This part clamps the piston of a valve's air cylinder to its stem, stops the 20 mm opening stroke against the cylinder cover, and carries a switch cam outside. Heights are from the piston's top face with the valve shut: the stem's M6 stud ends at 6 mm, and an 11 mm recess round its foot holds an O-ring that must close the leak through the piston's stud hole; the cover's flat underside is at 32.5 mm, with a 6.4 mm hole and a 6 x 1.5 mm O-ring at 37.5 mm, and is lowered over this part at assembly; the cam has a socket 6.1 mm wide and 2 mm deep, with its floor at 48.9 mm, under an M3 screw that reaches 3.8 mm further down. Opening at the 7 bar limit drives it against the cover with 825 N, it must last 40,000 cycles between services in shop air at up to 80 °C, and 400 are made each year.

Nut, stop and rod can be one turned piece, so I make them so, in 304L, which needs no coating in damp shop air.

The foot is the nut. Its height is what the stroke leaves: 32.5 − 20 = 12.5 mm. It is 15 mm round with spanner flats at 13 mm, which still covers the 11 mm O-ring recess by 1 mm at the flats. The M6 thread is blind, so air cannot pass up through it, and the O-ring closes the way underneath. Nothing in the foot's shape keeps it from working loose under 40,000 blows on the cover, so I have its thread fitted with medium-strength thread locker at assembly, and the cam screw's too. That stands 80 °C, and a spanner can still undo the foot at a service. The threads must be free of oil when it goes on, and a thread that has been undone needs cleaning and fresh locker.

The foot lands on the cover over about 134 mm², so 825 N gives 6 MPa.

Above it the rod is ground to 5.96 mm, because it slides through the cover's O-ring. It has 0.22 mm of clearance all round in the cover's hole. The top 1 mm tapers, so that the O-ring slips on as the cover comes down. The end has an M3 thread 5 mm deep for the cam's screw.

The model, in FreeCAD:

```python
"""Indicator rod. Its foot is the piston's cap nut, and the stop of the open valve."""

from math import radians, tan
import FreeCAD as App
import Part
from FreeCAD import Vector

PITCH = {2: 0.4, 3: 0.5, 4: 0.7, 5: 0.5, 6: 1, 9.73: 0.907}
PLAY = 0.04  # running fits, off the shaft
STROKE = 20
BASE_Z = 187
END_T = 5
BARREL_L = 64
BARREL_Z = BASE_Z + END_T
COVER_Z = BARREL_Z + BARREL_L
COVER_SPIGOT = 5
PISTON_T = 11
STUD = 6
ROD_D, ROD_NUT_D, ROD_NUT_H, ROD_FLATS, ROD_THREAD = 6, 15, 12.5, 13, 7.5
PISTON_Z = COVER_Z - COVER_SPIGOT - STROKE - ROD_NUT_H - PISTON_T
ROD_Z = PISTON_Z + PISTON_T
CAM_D, CAM_HUB, CAM_LAND, CAM_SLOPE, CAM_SOCKET, CAM_THREAD, CAM_MIDDLE = 16, 8, 0.5, 25, 2, 5, 267.5
CAM_RAMP = (CAM_D - CAM_HUB) / 2 * tan(radians(CAM_SLOPE))
CAM_H = CAM_LAND + 2 * CAM_RAMP
CAM_Z = CAM_MIDDLE - CAM_H / 2


def half_section(points):
    """The face to revolve about z, from pairs of diameter and height."""
    corners = [Vector(0, d / 2, z) for d, z in points]
    return Part.Face(Part.makePolygon(corners + corners[:1]))


def drilled_depth(size, thread):
    return thread + 2 * PITCH[size]


def tapped_hole(size, thread):
    """A blind tapped hole under z = 0, with its core hole and the drill's point."""
    core, depth = size - PITCH[size], drilled_depth(size, thread)
    section = half_section([(0, 0), (size, 0), (size, -thread), (core, -thread), (core, -depth), (0, -depth - 0.3 * core)])
    return section.revolve(Vector(0, 0, 0), Vector(0, 0, 1), 360)


ROD_L = CAM_Z + CAM_SOCKET - ROD_Z
ROD = [(ROD_D - 0.8, ROD_L), (ROD_D - PLAY, ROD_L - 1), (ROD_D - PLAY, ROD_NUT_H), (ROD_NUT_D, ROD_NUT_H), (ROD_NUT_D, 0)]

rod = half_section([(0, 0), (0, ROD_L)] + ROD).revolve(Vector(0, 0, 0), Vector(0, 0, 1), 360)
for y in (-ROD_FLATS / 2 - ROD_NUT_D, ROD_FLATS / 2):
    rod = rod.cut(Part.makeBox(ROD_NUT_D, ROD_NUT_D, ROD_NUT_H, Vector(-ROD_NUT_D / 2, y, 0)))
# Both threads get medium-strength thread locker at assembly
rod = rod.cut(tapped_hole(STUD, ROD_THREAD).rotated(Vector(0, 0, 0), Vector(1, 0, 0), 180))
rod = rod.cut(tapped_hole(3, CAM_THREAD).translated(Vector(0, 0, ROD_L)))

result = rod
Part.show(result)
```
